This is the core of a lifting handle on a smoker's hot doors. A loose wire coil slipped over it is what the hand holds, and on the cooking chamber's door it must stay cool enough for bare skin.

- Two brackets of 6 mm plate stand 164 mm apart, each with a 9 mm hole on the handle's axis. The part fits between them and must come off to change the coil.
- The coil's narrow ends have a 13.3 mm bore and should sit without rattling; its middle is wider.
- A pull of 150 N at the middle, in any direction.
- The brackets reach about 125 °C on the chamber's door, and more on the lid over the fire, where gloves are accepted; outdoors.
- Two handles per smoker, 400 a year.

Most of the heat comes in through the two ends, so the material matters most. Stainless 304 conducts roughly a third as well as mild steel, and it needs no paint, which the coil would rub off.

A 12.7 mm rod leaves 0.3 mm all round inside the coil's ends. Under 150 N at mid-span it sees 150 x 164 / 4 / 201 = 31 MPa, so a thinner rod would be strong enough, but the coil would rattle and the end threads would have less wall.

I saw the rod to 163.5 mm and tap both ends M8, 18 mm deep in a 23 mm hole. Screws through the 9 mm bracket holes then clamp it end-on, and it comes off with one key. The thread leaves 2.3 mm of wall. Tumbling takes off the sharp edges that would catch the coil.

At 164 mm the rod would be as long as the gap between the brackets, which would leave it no room to slip in or out, and the brackets' paint takes a little more. That is why it is 0.5 mm shorter; the screws then draw the brackets in by the last 0.25 mm at each end.

CAD program (CadQuery, mm):

```python
"""Handle rod."""

import cadquery as cq

BAR = 12.7
ROD_TAP, ROD_TAP_DEPTH, ROD_CORE, ROD_CORE_DEPTH = 8, 18, 6.8, 23  # M8 in the rods' ends
GRIP_L = 163.5  # 0.5 less than the gap between the brackets, to slip in and out

result = (
    cq.Workplane("XY")
    .circle(BAR / 2)
    .extrude(GRIP_L)
    .faces(">Z")
    .workplane()
    .cboreHole(ROD_CORE, ROD_TAP, ROD_TAP_DEPTH, ROD_CORE_DEPTH)
    .faces("<Z")
    .workplane()
    .cboreHole(ROD_CORE, ROD_TAP, ROD_TAP_DEPTH, ROD_CORE_DEPTH)
)
```
